Main plate of a small classroom robot car; 5,000 a year, low cost. Datum: middle of the axle; x sideways, y forward.
- Underside 11.5 mm above the axle. Wheels: 66 mm diameter, inner faces at x = ±37.
- Below, two motor brackets at x = ±9.7: M3 threads at y = ±6, tenons 6 x 10 mm, 2.2 high, at y = 20.5.
- Two hanging tabs, 3 x 10 mm, at x = ±33, y = 20.5.
- Nose standoffs, M3: (±16, 106), (±38, 79.5).
- Circuit board on top, 60 mm wide, M3: (±16, 54), (±16, 86).
- Cell holder on top, M3: (0, 4.5), (0, -10.5).
- Four motor leads rise from x = ±22, y = 54 to the board.
- Line sensors and add-ons, 200 g in all, fix to the nose and sides.
- Pressing a card in puts 64 N down on the board's rear screws and 14 N up on its front ones. The ball under the nose is at y = 108.

Everything here meets one flat plate, so it is laser-cut from 3 mm frosted acrylic: no mould, and every hole comes from one cut.

Between the wheels the plate is 69 mm wide, which leaves 2.5 mm to each tyre. It widens to 91 mm from 33 mm ahead of the axle, where the tyre has already curved away at deck height. The nose is an arc of 57 mm radius.

The mortises are 0.3 mm larger than the tenons, and the tab notches 0.3 mm longer and 0.15 mm deeper than the tabs. M3 holes are 3.3 mm. A 20 mm round hole and the right-hand one of two 9 x 13.5 mm windows pass the motor leads. Arc slots 4 mm wide take sensors, and rows of 3.6 mm holes at 8 mm pitch take add-ons beside the board. Two 4.6 mm holes sit at the front.

Along the car, the card push bends the plate most across the lead openings, where about 52 mm of width remains: 6 x 1,240 / (52 x 9) = 16 MPa, against about 70 MPa for acrylic.

The part in build123d (millimetres):

```python
"""Upper deck. The nose points to -y, so the brief's y changes sign here; z = 0 is the underside, 11.5 mm above the axle."""

import math
from build123d import *

SIDES = (1, -1)
BOX_T = 18.8
BOX_HALF = BOX_T / 2
BOX_X = 22.1
MOUNT_X = -20.5
PLATE = 3  # cast sheet, which may be 0.7 off
NOSE_R = 57
NOSE_CENTRE = -58
DECK_HALF = 45.5
WING_Y = -33
WAIST_HALF = BOX_X + BOX_HALF + PLATE
DECK_REAR = 24
CORNER_R = 3.5
ARC_R, ARC_W, ARC_ANGLES = 48.5, 4, (30, 52)
M3_HOLE = 3.3
STANDOFF_AT = [(s * x, y) for x, y in ((16, -106), (38, -79.5)) for s in SIDES]
SIDE_HOLES = [(s * 38, -71.5 + 8 * k) for s in SIDES for k in range(4)]
SIDE_HOLE_D = 3.6
NOSE_HOLES, NOSE_HOLE_D = [(s * 8, -108) for s in SIDES], 4.6
LEAD_HOLE_Y, LEAD_HOLE_D = -71, 20
WINDOW_X, WINDOW_Y, WINDOW_SIZE = 24, -70.5, (9, 13.5)
TAB_W = 10
TAB_PLAY = 0.3
TAB_X = BOX_X + BOX_HALF + PLATE / 2
BRACKET_T = 6
BRACKET_X = BOX_X - BOX_HALF - BRACKET_T / 2
BRACKET_SCREWS = (-6, 6)
BRACKET_AT = [(s * BRACKET_X, y) for s in SIDES for y in BRACKET_SCREWS]
BOARD_Y = -66
BOARD_HOLES = [(s * 16, y) for y in (-20, 12) for s in SIDES]
HOLDER_Y = -4.5
HOLDER_HOLES = [(0, 0), (0, 15)]


def nose(rear):
    """The round nose, with its two sensor slots and the standoff holes."""
    shoulder = NOSE_CENTRE - math.sqrt(NOSE_R ** 2 - DECK_HALF ** 2)
    with BuildSketch() as outline:
        with BuildLine():
            Polyline((DECK_HALF, shoulder), (DECK_HALF, rear), (-DECK_HALF, rear), (-DECK_HALF, shoulder))
            ThreePointArc((-DECK_HALF, shoulder), (0, NOSE_CENTRE - NOSE_R), (DECK_HALF, shoulder))
        make_face()
        fillet(outline.vertices(), CORNER_R)
        for s in SIDES:
            with BuildLine(mode=Mode.PRIVATE) as path:
                CenterArc((0, NOSE_CENTRE), ARC_R, s * ARC_ANGLES[0] - 90, s * (ARC_ANGLES[1] - ARC_ANGLES[0]))
            SlotArc(path.edge(), ARC_W, mode=Mode.SUBTRACT)
        with Locations(*STANDOFF_AT):
            Circle(M3_HOLE / 2, mode=Mode.SUBTRACT)
    return outline.sketch


with BuildPart() as deck:
    with BuildSketch() as outline:
        with Locations((0, (WING_Y + DECK_REAR) / 2)):
            Rectangle(2 * WAIST_HALF, DECK_REAR - WING_Y)
        fillet(outline.vertices().group_by(Axis.Y)[-1], 2 * CORNER_R)
        add(nose(WING_Y))
        fillet([v for v in outline.vertices() if math.dist((abs(v.X), v.Y), (WAIST_HALF, WING_Y)) < 0.1], 1.5)
        with Locations(*[(s * TAB_X, MOUNT_X) for s in SIDES]):  # a notch for each tab
            Rectangle(PLATE + TAB_PLAY, TAB_W + TAB_PLAY, mode=Mode.SUBTRACT)
        with Locations(*[(s * BRACKET_X, MOUNT_X) for s in SIDES]):  # a mortise for each bracket
            RectangleRounded(BRACKET_T + TAB_PLAY, TAB_W + TAB_PLAY, 0.3, mode=Mode.SUBTRACT)
        with Locations(*[(s * WINDOW_X, WINDOW_Y) for s in SIDES]):
            RectangleRounded(*WINDOW_SIZE, 0.5, mode=Mode.SUBTRACT)
        with Locations((0, LEAD_HOLE_Y)):
            Circle(LEAD_HOLE_D / 2, mode=Mode.SUBTRACT)
        with Locations(*SIDE_HOLES):
            Circle(SIDE_HOLE_D / 2, mode=Mode.SUBTRACT)
        with Locations(*NOSE_HOLES):
            Circle(NOSE_HOLE_D / 2, mode=Mode.SUBTRACT)
        with Locations(*[(x, BOARD_Y + y) for x, y in BOARD_HOLES], *[(x, HOLDER_Y + y) for x, y in HOLDER_HOLES], *BRACKET_AT):
            Circle(M3_HOLE / 2, mode=Mode.SUBTRACT)
    extrude(amount=PLATE)

result = deck.part
```
